Back half of a talking toy's hollow body. Datum: body axis x = y = 0, z up from the floor; this half fills y < 0. Sizes in mm.
- Front half: meets at y = 0, round, radius 41.7 at z 39, from z 15 to 75. Its screw bosses end at y = 12, at (x, z) = (±24, 63), (±32, 43).
- Arms: tabs in the seam with 8.5 holes round those points; 90 N outward on each hand, near z 37.
- Head: floor from z 74.9 to 76.8, hole radius 20.15, with a 3.3 key slot.
- Battery box: screws at (±32.5, 28), (0, 61.5), seats at y = -11.4; 106 N in a fall.
- Charging board: face at y = -32.6, screws (0, 30), (0, 46), 2.0 holes (±17, 47); socket x 0, slider x 10.5, lamp x -10, all at z 38. Plug body 12 x 8.
- Feet: screw from below at x -29, y -3.2, z 9.
- 60,000 a year.

Many seats in one thin shell, 60,000 times a year, call for injection moulding; ABS also takes thread-forming screws and cement. The wall is 1.9 mm. The mould parts on the seam, so posts and tubes draw along y with 0.6 degrees of draft. Only the hole for the foot screw needs a side pin.

Four tubes, 8 mm across, run 12 mm past the seam to the front bosses. They sink the screw heads and pass through the arms' holes. A 90 N pull on a hand puts 90 x 26 / 20 = 117 N on the lower tube, so ribs just behind the tabs tie the tubes to the side wall.

The neck is half a tube of radius 20 mm. Its flange, out to 23.5 mm, holds the head down, and a 3 mm key stops it turning. A bay of 30 x 10 mm with a 1.5 mm floor lets the plug body reach the socket. The seam has a step for the front half's lip.

The part in CadQuery (millimetres):

```python
"""Rear torso."""

import math
import cadquery as cq

SHELL_WALL, WALL = 1.9, 1.8  # of head and torso, and of the smaller pieces
RIB, ROOT = 1.2, 0.5  # ribs, and the fillet at the root of a rib or post
DRAFT = 0.6  # degrees, on posts, ribs and hidden seats
LEAN = math.tan(math.radians(DRAFT))
GAP = 0.15  # between mouldings that nest
LIP_HIGH, LIP_PLAY = 1.5, 0.1  # stepped seam between front and rear shells
LEAD_IN, WIDE_LEAD_IN = 0.3, 0.5  # on pins and pilots, and on lips, tubes and seats
SHELL_PILOT = 2.1
SHELL_CLEAR = 2.9
SHELL_BOSS = 5.5
SMALL_PILOT = 1.6
SMALL_BOSS = 4.4
TUBE_D, TUBE_BORE = 8, 5.5  # tubes that sink the shell screws
PILOT_DEEP = 7
PIN_D = 1.8
PIN_POST = 3
PIN_PROUD = 1
NECK_Z, NECK_R = 74.8, 20
NECK_FLANGE, NECK_KEY = 3.5, 3
ARM_SLOT = 1.9
TORSO = (41.7, 39, 51, 36, 2.6)
TORSO_FLOOR = 15
TORSO_ROOT = 1  # inside, where the wall meets floor and shoulder
SEAT_DRAFT = 1.5  # degrees, inside the arms' seats, where the shell shrinks onto the core
TORSO_LIP_Z = 19  # below this, inside the feet, the halves only butt
FLOOR_WINDOW, FLOOR_CORNER = (48, 54), 20  # lightens the floor, and airs the torso through the feet
TORSO_SCREWS = [(-24, 63), (24, 63), (-32, 43), (32, 43)]
TORSO_MEET = 12  # the rear tubes reach this far into the front shell
TIE_HIGH = 5  # fills the gap between a lower tube and the side wall
HIP_X, HIP_Y, HIP_Z = 29, 3.2, 9  # lugs for the screws of the feet
ARM_SEAT = [(42.6, 27), (41.2, 32), (39.1, 42), (36.9, 54), (32.8, 66), (30.4, 74), (29.6, 78)]
ARM_TAB_W = 15
KEY_Z = 50.5
CELL_Y = 10
CELL_Z = 38
TRAY_EAR_T = 1.4
CELL_SCREWS = [(-32.5, 28), (32.5, 28), (0, 61.5)]
BOARD_T = 1.2
PORT_Z, PORT_BAY, PORT_BAY_Y, PORT_BAY_WALL = 38, (30, 10), 37.8, 1.5  # takes the body of a micro-USB plug, 12 x 8
SLIDER_X, USB_X, LAMP_X, SLIDER_TRAVEL = -10.5, 0, 10, 2
SLIDER_KNOB = (1.5, 1.5, 4)
LAMP_D = 3
USB_FLARE = (8, 2.9)
USB_H = 5
PORT_PLAY = 0.4  # a side, round socket, lamp and knob: 0.1 on the pins, 0.1 in the moulding and 0.15 of float in the solder
PORT_Y = PORT_BAY_Y - 0.2 - USB_H
PORT_SCREWS = [(USB_X, PORT_Z - 8), (USB_X, PORT_Z + 8)]  # on both sides of the socket, where they take the plug's push
PORT_PINS = [(-17, PORT_Z + 9), (17, PORT_Z + 9)]


def at_y(y, x=0, z=0):
    """The workplane across the figure at y: sketches on it are in x and z, and extrude toward -y, the back."""
    return cq.Workplane("XZ", origin=(x, y, z))


def rounded(wide, high, radius):
    """A rectangle with round corners."""
    return cq.Sketch().rect(wide, high).vertices().fillet(radius)


def post(x, z, tip, root, d):
    """A round post or hole along y, d across at its tip and growing by the draft toward its root."""
    way = math.copysign(1, root - tip)
    cone = cq.Solid.makeCone(d / 2, d / 2 + abs(root - tip) * LEAN, abs(root - tip))
    return cq.Workplane(obj=cone.moved(cq.Location(cq.Plane((x, tip, z), (0, 0, 1), (0, way, 0)))))


def nosed(x, z, tip, root, d, lead_in):
    """A post with a lead-in at its tip."""
    return post(x, z, tip, root, d).faces(">Y").edges().chamfer(lead_in)


def board_pins(places, seat, through):
    """Posts that end at y = seat, each with a pin that passes through what lies on it"""
    return [
        post(x, z, seat, -45, PIN_POST).union(nosed(x, z, seat + through + PIN_PROUD, seat - 1, PIN_D - 0.05, LEAD_IN))
        for x, z in places
    ]


def blade(x, z, tip, root, wide, high):
    """A rib along y, wide x high at its tip and growing by the draft toward its root at the back."""
    grow = (tip - root) * LEAN
    corner = cq.Vector(x - wide / 2 - grow, root, z - high / 2 - grow)
    wedge = cq.Solid.makeWedge(
        wide + 2 * grow, tip - root, high + 2 * grow, grow, grow, wide + grow, high + grow, corner, cq.Vector(0, 0, 1)
    )
    return cq.Workplane(obj=wedge)


def pilot(mouth, way, d, deep):
    """The cored hole for a thread-forming screw, with its lead-in."""
    hole = (
        cq.Workplane("XZ")
        .polyline([(0, 0), (d / 2 + LEAD_IN, 0), (d / 2, LEAD_IN), (d / 2 - deep * LEAN, deep), (0, deep)])
        .close()
        .revolve(360, (0, 0, 0), (0, 1, 0))
    )
    return cq.Workplane(obj=hole.val().moved(cq.Location(cq.Plane(mouth, normal=way))))


def egg(sizes, inset):
    """Half the outline of head or torso, in x and z, that far under the skin."""
    radius, widest, rise, drop, full = sizes
    points = []
    for degrees in range(-80, 81, 10):
        high, n = (rise, 2) if degrees >= 0 else (-drop, full)
        c, s = math.cos(math.radians(degrees)), abs(math.sin(math.radians(degrees)))
        reach = (c**n + s**n) ** (-1 / n)
        normal = cq.Vector(c ** (n - 1) / radius, s ** (n - 1) / high, 0).normalized()
        points.append(cq.Vector(radius * reach * c, widest + high * reach * s, 0) - normal * inset)
    return cq.Workplane("XZ").spline(points).lineTo(0, points[-1].y).lineTo(0, points[0].y).close()


def between(low, high):
    """The room between two level faces of a half shell, with their draft"""
    front, back = 30, -60
    return (
        cq.Workplane("YZ")
        .polyline([
            (front, low - front * LEAN),
            (front, high + front * LEAN),
            (back, high + back * LEAN),
            (back, low - back * LEAN),
        ])
        .close()
        .extrude(60, both=True)
    )


def from_seam(half, reach):
    """The face of a half body that lies on the parting, extruded along y."""
    return cq.Workplane(obj=cq.Solid.extrudeLinear(half.faces(">Y").val(), cq.Vector(0, reach, 0)))


def seam_step():
    """The room that takes the lip."""
    step = from_seam(torso_body(SHELL_WALL / 2 - LIP_PLAY / 2), -LIP_HIGH - LIP_PLAY)
    return step.intersect(cq.Workplane("XY", origin=(0, 0, TORSO_LIP_Z)).rect(120, 120).extrude(80))


def screw_sinks(places, tip):
    """Sinks for the shell screws, from the outside down to the floor of each tube."""
    return [post(x, z, tip - WALL, -60, TUBE_BORE) for x, z in places]


def beyond_seat(inset, y):
    """The face across the figure at y that lies outside the arm's seat, moved in by inset."""
    seat = [(x - inset, z) for x, z in ARM_SEAT]
    side = at_y(y).spline(seat).lineTo(80, seat[-1][1]).lineTo(80, seat[0][1]).close()
    return cq.Face.makeFromWires(side.val())


def torso_body(inset):
    """The half of the torso that faces -y, that far under the skin, with the seats of the arms."""
    inside = inset == SHELL_WALL
    lean = math.tan(math.radians(SEAT_DRAFT)) if inside else LEAN
    seat = cq.Workplane(
        obj=cq.Solid.extrudeLinear(beyond_seat(inset * 1.04 - lean, 1), cq.Vector(-lean, -1, 0) * 30)
    )
    body = (
        egg(TORSO, inset)
        .revolve(180, (0, 0, 0), (0, -1, 0))
        .intersect(between(TORSO_FLOOR + inset, NECK_Z - inset))
    )
    if inside:
        body = body.edges("not >Y").fillet(TORSO_ROOT)
    return body.cut(seat).cut(seat.mirror("YZ"))


NECK_FLANGE_Z = NECK_Z + SHELL_WALL + 2 * GAP
NECK_TOP = NECK_FLANGE_Z + WALL + 0.2


def torso_notches():
    """The ways through the torso's seam: the neck's bore, the floor's opening and the arms' tabs."""
    ways = cq.Workplane("XY", origin=(0, 0, NECK_Z - 4)).circle(NECK_R - WALL).extrude(12)
    ways = ways.union(
        cq.Workplane("XY", origin=(0, 0, TORSO_FLOOR - 2)).placeSketch(rounded(*FLOOR_WINDOW, FLOOR_CORNER)).extrude(6)
    )
    for x, z in TORSO_SCREWS:
        middle = (x + math.copysign(10, x), 1.5 - ARM_SLOT / 2, z)
        ways = ways.union(cq.Workplane("XY", origin=middle).box(16, 3, ARM_TAB_W + 5 * GAP))
    return ways


def hip_pilot():
    return pilot((-HIP_X, -HIP_Y, HIP_Z), (0, 0, 1), SHELL_PILOT, PILOT_DEEP)


def torso_shell():
    """What both halves of the torso share: the wall, half the flanged neck with its key, and a lug for the feet."""
    flange = (
        cq.Workplane("XY", origin=(0, 0, NECK_Z))
        .circle(NECK_R + NECK_FLANGE)
        .extrude(6)
        .intersect(between(NECK_FLANGE_Z, NECK_TOP + 10))
    )
    key = (
        cq.Workplane("XY", origin=(0, -NECK_R, NECK_Z - 1))
        .placeSketch(rounded(NECK_KEY, 2 * NECK_FLANGE - 0.6, 1))
        .extrude(6)
    )
    neck = (
        cq.Workplane("XY", origin=(0, 0, NECK_Z - 1))
        .circle(NECK_R)
        .extrude(6)
        .union(key)
        .union(flange)
        .intersect(between(0, NECK_TOP))
        .cut(cq.Workplane("XZ").rect(200, 200).extrude(-60))
    )
    r, foot = SHELL_BOSS / 2, SHELL_BOSS / 2 + 2 * HIP_Y * LEAN
    lug = (
        cq.Workplane("XY", origin=(-HIP_X, 0, HIP_Z))
        .moveTo(-foot, 0)
        .lineTo(-r, -HIP_Y)
        .threePointArc((0, -HIP_Y - r), (r, -HIP_Y))
        .lineTo(foot, 0)
        .close()
        .extrude(TORSO_FLOOR + 1 - HIP_Z)
    )
    return torso_body(0).cut(torso_body(SHELL_WALL)).union(neck).union(lug).cut(hip_pilot())


def port_bay(grow=0):
    """The bay in the back, that much larger and deeper."""
    return (
        at_y(grow - PORT_BAY_Y, z=PORT_Z)
        .placeSketch(rounded(PORT_BAY[0] + 2 * grow, PORT_BAY[1] + 2 * grow, 2 + grow))
        .extrude(10, taper=-2 * DRAFT)
    )


def port_windows():
    """The ways for socket, knob and lamp through the bay's floor, each with a lead-in on the inside."""
    inside, play = PORT_BAY_WALL - PORT_BAY_Y, 2 * PORT_PLAY
    windows = [
        (-USB_X, rounded(USB_FLARE[0] + play, USB_FLARE[1] + play, 0.8)),
        (-SLIDER_X, rounded(SLIDER_KNOB[0] + SLIDER_TRAVEL + play, SLIDER_KNOB[1] + play, 0.5)),
        (-LAMP_X, cq.Sketch().circle(LAMP_D / 2 + PORT_PLAY)),
    ]
    ways = cq.Workplane("XY")
    for x, window in windows:
        inward = cq.Plane((x, inside - WIDE_LEAD_IN, PORT_Z), (1, 0, 0), (0, 1, 0))
        ways = ways.union(at_y(inside, x, PORT_Z).placeSketch(window).extrude(PORT_BAY_WALL))
        ways = ways.union(cq.Workplane(inward).placeSketch(window).extrude(2 * WIDE_LEAD_IN, taper=-45))
    return ways


ears = -CELL_Y - TRAY_EAR_T
pieces = [post(x, z, ears, -45, SHELL_BOSS) for x, z in CELL_SCREWS]
pieces += [post(x, z, -PORT_Y, -45, SMALL_BOSS) for x, z in PORT_SCREWS]
pieces += board_pins(PORT_PINS, -PORT_Y, BOARD_T)
pieces += [nosed(x, z, TORSO_MEET, -45, TUBE_D, WIDE_LEAD_IN) for x, z in TORSO_SCREWS]
for x, z in TORSO_SCREWS:  # ties each tube to the side wall
    pieces.append(
        blade(x + math.copysign(TUBE_D, x), z, -ARM_SLOT / 2 - 1, -45, 1.5 * TUBE_D, RIB if z > KEY_Z else TIE_HIGH)
    )
works = pieces[0]
for piece in pieces[1:]:
    works = works.union(piece)
room = torso_body(WALL / 2)
works = works.intersect(room.union(from_seam(room, TORSO_MEET + 1)))

torso = torso_shell().cut(seam_step()).cut(torso_notches()).union(works)
# the roots of the posts that stand free on the curved wall
torso = torso.edges().filter(lambda edge: edge.IsClosed() and edge.geomType() != "CIRCLE").fillet(ROOT)
torso = torso.union(port_bay(PORT_BAY_WALL).intersect(torso_body(WALL / 3)))
torso = torso.cut(port_bay()).cut(port_windows())
for sink in screw_sinks(TORSO_SCREWS, TORSO_MEET):
    torso = torso.cut(sink)
torso = torso.cut(at_y(TORSO_MEET).pushPoints(TORSO_SCREWS).circle(SHELL_CLEAR / 2).extrude(2 * WALL))
for x, z in CELL_SCREWS:
    torso = torso.cut(pilot((x, ears, z), (0, -1, 0), SHELL_PILOT, 21 if z > CELL_Z else 9))
for x, z in PORT_SCREWS:
    torso = torso.cut(pilot((x, -PORT_Y, z), (0, -1, 0), SMALL_PILOT, 6.5))

result = torso
```
